Cover one side of a quadcopter's electronics bay. Datum is the floor under the frame's centre; x is outwards, y fore and aft, in mm.

The cover stands against upright plates whose outer face is at x 12.5. They have 3.2 mm holes, 2.5 deep, at y ±30, height 43. The bay is open between them for y ±23.5. Boards inside reach x 23 and y ±22. A deck lies above, underside at 56, and motor wires must leave under it through a gap about 45 wide and 6 high.

Below is a landing bar. At x 23.5, y 0 a nut on it ends at height 17.4, and an M3 screw's tip reaches 23. The screw can be backed out. The cover must then come off with the wires in place. It carries only its own weight and knocks, in damp air. 600 a year.

A thin hollow bulge with a boss and pegs suits printing. It is PETG, printed upright on its keel, with supports under the bulge and its roof.

The bulge's walls are about 1.2 mm. The face stands at x 31.7, and the inside is stepped to clear the boards' corners. The bulge stops at height 50, so the wires pass between it and the deck. A flange on each side runs up to 55.5, just under the deck.

No screw of its own is needed. Two pegs, 3 mm across and 2 mm long, locate it in the uprights. A 7.4 mm boss over the nut takes the last 5.6 mm of the landing bar's screw in a 3 mm hole, which prints a little tight and grips it. With that screw backed out, the cover pulls straight off its pegs.

The part in CadQuery (millimetres):

```python
"""Shroud. Two pegs locate it, and the end of the crossbar's screw pins it; the crossbar stays on its own nuts without it."""

import cadquery as cq

PLATE_T = 3
SIDE_T = 2.5
M3 = 3
M3_NUT_H = 2.4
BELLY_Z = 9
CROSSBAR_Z = BELLY_Z + PLATE_T
MAIN_Z = 56
BODY_W = 20
SIDE_X = BODY_W / 2
SKIN_X = SIDE_X + SIDE_T
LEG_SCREW_X = 23.5
SHROUD_WALL = 1.2
SHROUD_Z0, SHROUD_Z1 = CROSSBAR_Z + PLATE_T + M3_NUT_H, MAIN_Z - 0.5
SHROUD_FLANGE = [(28.3, SHROUD_Z0, 4), (38, 47.5, 9), (34.3, 52.5, 2), (34.3, SHROUD_Z1, 0)]  # (y, z, radius)
SHROUD_FLANGE_T = (2.6, 5.5)  # at its edge and at the bulge
SHROUD_NOTCH_X, SHROUD_NOTCH_Y, SHROUD_NOTCH_Z = 23.3, 22.5, 50  # the boards pass, and the motor wires leave
SHROUD_X, SHROUD_CROWN_R, SHROUD_EDGE_R = 31.7, 160, 0.8  # the face, and its curve in plan
SHROUD_BROW_Z, SHROUD_BROW_R, SHROUD_BROW_SLOPE = 46.8, 50, 0.7  # the brow is a cone, so that it arches over the face
SHROUD_END = [(15, 26, 0), (18.5, 24, 2), (24, 23.7, 2.2), (25.3, 19.6, 2.5), (SHROUD_X + 2, 17.4, 0)]  # the stepped end wall in plan
SHROUD_CHIN = {0: [(32.2, 29.3), (26, 23.3), (9, 19.3)], 27: [(31.2, 39.5), (24.5, 25.5), (9, 20.5)]}  # the underside's arc (x, z) at two values of y
SHROUD_KEEL = [(16, 25, 0), (20, 12.5, 25), (25.5, 3.8, 3), (28.2, 2.4, 2.2)]  # in plan, from the flange to the boss
SHROUD_BOSS_D, SHROUD_BOSS_Z = 7.4, 26
SHROUD_POST, SHROUD_POST_Z = [(22, SHROUD_NOTCH_Y, 0.6), (22, 24.6, 0.8), (16, 26.6, 0)], 42  # in plan; its foot on the flange
SHROUD_PEG, SHROUD_PEG_D, SHROUD_PEG_L = (30, 43), 3, 2  # two pegs locate it in the side plates


def outline(corners):
    """A face through corners (x, y, radius), each rounded by its radius."""
    points = [c[:2] for c in corners]
    face = cq.Sketch().polygon(points + points[:1])
    for x, y, r in corners:
        if r:
            face = face.reset().vertices(cq.selectors.NearestToPointSelector((x, y, 0))).fillet(r)
    return face.reset()


def about_x(corners):
    """The corners and their mirror image in the x axis."""
    return corners + [(x, -y, r) for x, y, r in reversed(corners) if y]


def about_y(corners):
    return corners + [(-x, y, r) for x, y, r in reversed(corners) if x]


def shroud_bulge(wall):
    """The faceted bulge of the +x shroud, or with a wall the room inside it."""
    back, face_x, brow_z = SKIN_X - 2 * wall, SHROUD_X - wall, SHROUD_BROW_Z - wall / 2
    end = [(x - 0.75 * wall, y - wall, r + way * wall) for (x, y, r), way in zip(SHROUD_END[2:], (-1, 1, 0))] if wall else SHROUD_END
    rise = SHROUD_NOTCH_Z - wall - brow_z
    brow = [(0, SHROUD_Z0, 0), (face_x + 10, SHROUD_Z0, 0), (face_x + 10, brow_z - 10 * SHROUD_BROW_SLOPE, 0), (face_x - rise / SHROUD_BROW_SLOPE, brow_z + rise, 0), (0, brow_z + rise, 0)]
    crown = (
        cq.Workplane(cq.Plane((SHROUD_X - SHROUD_CROWN_R, 0, 0), (-1, 0, 0), (0, 0, 1)))
        .circle(SHROUD_CROWN_R - wall)
        .extrude(MAIN_Z)
    )
    axis_x = SHROUD_X - SHROUD_BROW_R
    cone = (
        cq.Workplane("XZ")
        .placeSketch(outline(brow))
        .revolve(120, (axis_x, 0, 0), (axis_x, 1, 0))
        .rotate((axis_x, 0, 0), (axis_x, 0, 1), -60)
    )
    bulge = (
        cq.Workplane("XY")
        .placeSketch(outline(about_x([(back, end[0][1], 0)] + end)))
        .extrude(MAIN_Z)
        .intersect(crown)
        .intersect(cone)
    )
    for way in (1, -1):
        sections = []
        for y, arc in SHROUD_CHIN.items():
            start, middle, stop = [(x - 0.9 * wall, z + wall) for x, z in arc]
            sections.append(
                cq.Workplane("XZ", origin=(0, -way * y, 0))
                .moveTo(*start)
                .threePointArc(middle, stop)
                .lineTo(0, 0)
                .lineTo(2 * SHROUD_X, 0)
                .lineTo(2 * SHROUD_X, start[1])
                .close()
                .val()
            )
        bulge = bulge.cut(cq.Workplane(obj=cq.Solid.makeLoft(sections, True)))
    if not wall:
        bulge = (
            bulge.edges()
            .filter(lambda e: e.BoundingBox().xmin > SHROUD_X - 2 and SHROUD_BROW_Z - 4 < e.Center().z)
            .fillet(3 * SHROUD_EDGE_R)
        )
        bulge = bulge.edges("|Z").filter(lambda e: e.Center().x > SHROUD_X - 2).fillet(SHROUD_EDGE_R)
    return bulge


def shroud_keel(wall):
    """The keel under the bulge, or with a wall the room inside it, which is open below."""
    plan = [(x - 1.5 * wall, y - wall / 2, r) for x, y, r in SHROUD_KEEL]
    keel = (
        cq.Workplane("XY", origin=(0, 0, SHROUD_Z0))
        .placeSketch(outline(about_x([(SKIN_X, plan[0][1], 0)] + plan)))
        .extrude(SHROUD_BOSS_Z - SHROUD_Z0 + wall)
    )
    if wall:
        keel = keel.intersect(cq.Workplane("XY").box(2 * SHROUD_X, 2 * (SHROUD_NOTCH_Y - 2), 2 * MAIN_Z))
    return keel


edge_x, root_x = (SKIN_X + t for t in SHROUD_FLANGE_T)
edge_y, post_x = SHROUD_FLANGE[1][0], SHROUD_POST[-1][0]

taper = (
    cq.Workplane("XY")
    .placeSketch(outline(about_x([(SKIN_X, edge_y, 0), (edge_x, edge_y, 0), (root_x, SHROUD_NOTCH_Y - 5, 0)])))
    .extrude(MAIN_Z)
)
shroud = (
    cq.Workplane("YZ", origin=(SKIN_X, 0, 0))
    .placeSketch(outline(about_y(SHROUD_FLANGE)))
    .extrude(root_x - SKIN_X)
    .intersect(taper)
    .union(shroud_bulge(0))
    .union(shroud_keel(0))
)

plan = [(SKIN_X, SHROUD_NOTCH_Y, 0), *SHROUD_POST, (SKIN_X, SHROUD_POST[-1][1], 0)]
slope = [(post_x, SHROUD_POST_Z, 0), (post_x + 10, SHROUD_POST_Z + 9, 0), (post_x + 10, MAIN_Z, 0), (post_x, MAIN_Z, 0)]
above_slope = cq.Workplane("XZ").placeSketch(outline(slope)).extrude(edge_y, both=True)
for way in (1, -1):
    post = (
        cq.Workplane("XY")
        .placeSketch(outline([(x, way * y, r) for x, y, r in plan]))
        .extrude(SHROUD_Z1)
        .intersect(above_slope)
    )
    shroud = shroud.union(post)

shroud = shroud.cut(shroud_bulge(SHROUD_WALL)).cut(shroud_keel(SHROUD_WALL))

notch = (
    cq.Workplane("XY", origin=(0, 0, SHROUD_POST_Z))
    .rect(2 * SHROUD_NOTCH_X, 2 * SHROUD_NOTCH_Y)
    .extrude(MAIN_Z)
    .edges("|Z")
    .fillet(2)
)
shroud = shroud.cut(notch)

boss = (
    cq.Workplane("XY", origin=(LEG_SCREW_X, 0, SHROUD_Z0))
    .circle(SHROUD_BOSS_D / 2)
    .extrude(SHROUD_BOSS_Z - SHROUD_Z0)
)
under = cq.Workplane(cq.Plane((LEG_SCREW_X, 0, SHROUD_Z0), (1, 0, 0), (0, 0, -1)))
shroud = (
    shroud.union(boss)
    .copyWorkplane(under)
    .cskHole(M3, M3 + 1, 90, SHROUD_BOSS_Z - SHROUD_Z0 - 1.5)  # prints a little tight, and grips the screw's end
)

pegs = (
    cq.Workplane("YZ", origin=(SKIN_X, 0, 0))
    .pushPoints([(way * SHROUD_PEG[0], SHROUD_PEG[1]) for way in (1, -1)])
    .circle(SHROUD_PEG_D / 2)
    .extrude(-SHROUD_PEG_L)
)
shroud = shroud.union(pegs).edges("<X").chamfer(0.5)

result = shroud
```
